This gear wheel is driven by a 19-tooth pinion at a ratio of 91/19 and passes 75.3 Nm to its shaft at 46 rpm, inside a conveyor gear motor. From the rear face of the bearing in front of it, the pinion (module 1, 19.5 degrees left-hand, shift +0.3) spans 0 to 21 mm at 58.35 mm between axes, the shaft's seat is 19.01 mm across with a 6 x 6 x 20 key standing 2.5 mm proud, and a spacer of 22.5 mm outside begins at 22 mm. The housing floor is 53 mm from the axis and another wheel's rim turns from 23 mm back; everything runs in an oil bath, tooth flanks cannot be ground, and 10,000 wheels are needed a year.

The ratio sets 91 right-hand teeth, 97.9 mm over the tips, which clears the floor by about 4 mm. I forge the blank in 16MnCr5, then turn, broach, hob and case-harden it, and grind the bore. The flanks stay as hobbed.

The teeth are 16 mm wide, from 3 to 19 mm, so the pinion overlaps them on both sides. They carry 75.3 / 0.0483 = 1.56 kN.

The hub is 22 mm long. It fills the space between bearing and spacer, and takes the whole key. The key presses with 75.3 / 0.0095 = 7.9 kN on 14 x 2.5 mm of straight flank, or 226 MPa, which suits a hardened hub. At 32 mm outside, the hub keeps 3.7 mm of steel over the keyway.

Between hub and rim the web is 8 mm thick. The hollows beside it save steel, and their 8 degree sides and 3 mm fillets let the forging leave its die. The 19 mm bore is 0.01 mm tight on the shaft, so the wheel is fitted warm.

The model, in CadQuery:

```python
"""Middle wheel."""

import cadquery as cq
from math import acos, atan, cos, degrees, pi, radians, sin, tan


def polar(r, angle):
    return r * cos(radians(angle)), r * sin(radians(angle))


def pitch_r(g):
    return g["module"] * g["teeth"] / 2 / cos(radians(g["helix"]))


def tip_r(g):
    return pitch_r(g) + g["module"] * (1 + g["shift"])


def twist(g):
    return degrees(tan(radians(g["helix"])) / pitch_r(g))


MIDDLE_WHEEL = dict(module=1, teeth=91, helix=19.5, shift=-0.3, y=147, width=16)
PRESSURE_ANGLE, BACKLASH = 20, 0.06
KEYS = {10: (8, 5, 3.3), 6: (6, 3.5, 2.8), 5: (5, 3, 2.3), 3: (3, 1.8, 1.4)}  # DIN 6885 by width: height, depth in shaft, in hub
MIDDLE_SEAT = 130


def teeth(g, height):
    """Helical involute teeth from z = height, where one of them points along x."""
    m, z, r = g["module"], g["teeth"], pitch_r(g)
    slope = tan(radians(PRESSURE_ANGLE))
    angle = atan(slope / cos(radians(g["helix"])))
    base, root = r * cos(angle), tip_r(g) - 2.25 * m
    half = (pi / 2 + 2 * g["shift"] * slope - BACKLASH / m) / z + tan(angle) - angle
    low = max(base, root + 0.3 * m)
    flank = [(q, degrees(half - tan(acos(base / q)) + acos(base / q))) for q in (low + (tip_r(g) - low) * k / 4 for k in range(5))]

    outline = cq.Workplane("XY", origin=(0, 0, height)).moveTo(*polar(low, -flank[0][1]))
    for k in range(z):
        turn = 360 * k / z
        rising = [polar(q, turn - a) for q, a in flank]
        falling = [polar(q, turn + a) for q, a in flank[::-1]]
        outline = (
            outline.spline(rising[1:], includeCurrent=True)
            .threePointArc(polar(tip_r(g), turn), falling[0])
            .spline(falling[1:], includeCurrent=True)
            .threePointArc(polar(root, turn + 180 / z), polar(low, turn + 360 / z - flank[0][1]))
        )
    return outline.close().twistExtrude(g["width"], twist(g) * g["width"])


g, bore, key, hub, start, end, web = MIDDLE_WHEEL, 19, 6, 32, MIDDLE_SEAT + 14, 166, 8

# The forged hollows on both sides of a wheel's web.
middle, inner, outer, high = g["y"] - start + g["width"] / 2, hub / 2 + 3, round(tip_r(g) - 6.5 * g["module"]), g["width"] / 2 + 6
lean = (high - web / 2) * tan(radians(8))
dish = (
    cq.Workplane("XZ")
    .polyline([
        (inner + lean, middle + web / 2),
        (outer - lean, middle + web / 2),
        (outer, middle + high),
        (inner, middle + high),
    ])
    .close()
    .revolve(360, (0, 0, 0), (0, 1, 0))
    .faces("<Z")
    .edges()
    .fillet(3)
)

keyway = cq.Workplane("XY").box(bore / 2 + KEYS[key][2], key, end - start, centered=(False, True, False))

result = (
    teeth(g, g["y"] - start)
    .union(cq.Workplane("XY").circle(hub / 2).extrude(end - start))
    .cut(dish)
    .cut(dish.mirror("XY", (0, 0, middle)))
    .cut(cq.Workplane("XY").circle(bore / 2).extrude(end - start).union(keyway))
)
```
